A laser scanner looks out through a slit round the nose of a robot truck. Behind the slit a sheet liner closes off the inside. This part is the liner's top. Positions are from the scanner's axis.

- The shell's inner face is 55.5 ahead and 263.5 to each side, with 83.5 corner radii. The shell lifts straight off past the liner.
- The slit runs back to 208 behind the axis.
- The part lies on the upper edge of a 1.5 mm aluminium wall and is welded to it. The wall's front face is 50 behind the axis between 52 left and right, then runs straight to 210 behind at 260.5 each side.
- The scanner's head, 68 across, passes through.
- Two screws with 10.5 heads, in the liner's floor below, are driven from above at 92 each side and 34 ahead.
- Sensors start 8 above the wall's edge.
- 200 a year.

This is a flat cover with an awkward outline, which a laser cuts as easily as a simple one. It carries only itself, so 1.5 mm sheet is enough. I use 5052 aluminium because the wall it is welded to is aluminium of the same thickness.

The front and side edges follow the shell's inside at a distance of 2 mm. That is close enough to shut off the view into the machine, and it lets the shell lift past without catching.

The rear edge follows the wall's open V and overhangs it by about 6, which gives the stitch welds a land. At the sides the sheet runs back to 214, just past the end of the slit.

Three holes remain. A 72 mm one leaves 2 around the scanner's head. Two of 14 let the floor's screws and their heads drop through, so the welded liner can be fixed from above.

The model, in CadQuery:

```python
"""Liner roof.

The origin is the middle of the robot, with the nose toward -y: the scanner's axis stands at x = 0, y = -318. The underside, which lies on the wall, is at z = 0.
"""

import cadquery as cq

SIDES = (1, -1)


def mirrored(points):
    return [(s * x, y) for s in SIDES for x, y in points]


BODY_W, BODY_L, CORNER_R = 530, 750, 85
SKIN_T = 1.5
WELD_LAND = 6
SCANNER_Y = -318
LINER_GAP = 2
LINER_BACK = -104
LINER_VEE = [(260.5, -108), (52, -268)]
LINER_FRONT = mirrored([(92, -352)])


def plan(inset=0):
    """The body's outline, as a sheet."""
    return (
        cq.Workplane("XY")
        .box(BODY_W - 2 * inset, BODY_L - 2 * inset, SKIN_T, centered=(True, True, False))
        .edges("|Z")
        .fillet(CORNER_R - inset)
    )


def liner_outline():
    """All that lies ahead of the liner's wall, with a land for its weld."""
    (x0, y0), (x1, y1) = LINER_VEE
    land = WELD_LAND + SKIN_T
    behind = (
        cq.Workplane("XY")
        .polyline([(x1 - 3, y1 + land), (x0 - land, LINER_BACK), (BODY_W, LINER_BACK), (BODY_W, BODY_L), (-BODY_W, BODY_L), (-BODY_W, LINER_BACK), (land - x0, LINER_BACK), (3 - x1, y1 + land)])
        .close()
        .extrude(SKIN_T)
    )
    return plan(SKIN_T + LINER_GAP).cut(behind)


roof = (
    liner_outline()
    .pushPoints([(0, SCANNER_Y)])
    .circle(72 / 2)
    .cutBlind(SKIN_T)
    .pushPoints(LINER_FRONT)  # the floor's screws go in here
    .circle(14 / 2)
    .cutBlind(SKIN_T)
)

result = roof
```
